At the back of a finished micromotor, a bowed spring washer of 2.1 mm bore and 3.2 mm outside diameter preloads both ball bearings, and something on the 1.994 mm shaft has to hold it squeezed at 1.4 N. The bearing's rear face is the datum: the washer takes the first 0.14 mm, and the shaft ends at 2 mm. Lengths inside the motor vary from piece to piece, no fitting force above the preload may pass the bearings, and a 10 N pull on the shaft at rest must hold; 30,000 a year.

A pressed ring would fix the washer's height by tolerance. So this ring slides: a 2.02 mm bore on the 1.994 mm shaft leaves 0.013 mm a side for retaining compound. A weight of 140 g rests on it while the compound cures, which sets 1.4 N whatever the lengths add up to.

The ring is 1 mm long, so 0.86 mm of shaft stays free behind it. Its bond covers 5.6 mm², and a 10 N pull makes 1.8 MPa, low for such a compound.

At 3.5 mm across with 0.1 mm chamfers, the front face is flat out to 3.3 mm and supports the washer's full 3.2 mm. A small chamfer in the bore eases it over the shaft.

Brass C360 is turned, reamed and parted off in one chucking, which keeps the face square to the bore.

CAD program (FreeCAD, mm):

```python
"""Rear collar. The face on z = 0 takes the spring washer's raised edges."""

import FreeCAD as App
import Part
from FreeCAD import Vector

EDGE = 0.1
COLLAR_D = 3.5
COLLAR_L = 1
REAR_COLLAR_BORE = 2.02  # slides on, and is bonded

collar = Part.makeCylinder(COLLAR_D / 2, COLLAR_L)
rims = [e for e in collar.Edges if isinstance(e.Curve, Part.Circle)]
collar = collar.makeChamfer(EDGE, rims)

bore = Part.makeCylinder(REAR_COLLAR_BORE / 2, COLLAR_L + 2, Vector(0, 0, -1))
collar = collar.cut(bore)
bore_edge = [
    e for e in collar.Edges
    if isinstance(e.Curve, Part.Circle)
    and abs(e.Curve.Center.z) < 1e-6
    and abs(e.Curve.Radius - REAR_COLLAR_BORE / 2) < 1e-6
]
collar = collar.makeChamfer(EDGE, bore_edge)

result = collar
Part.show(result)
```
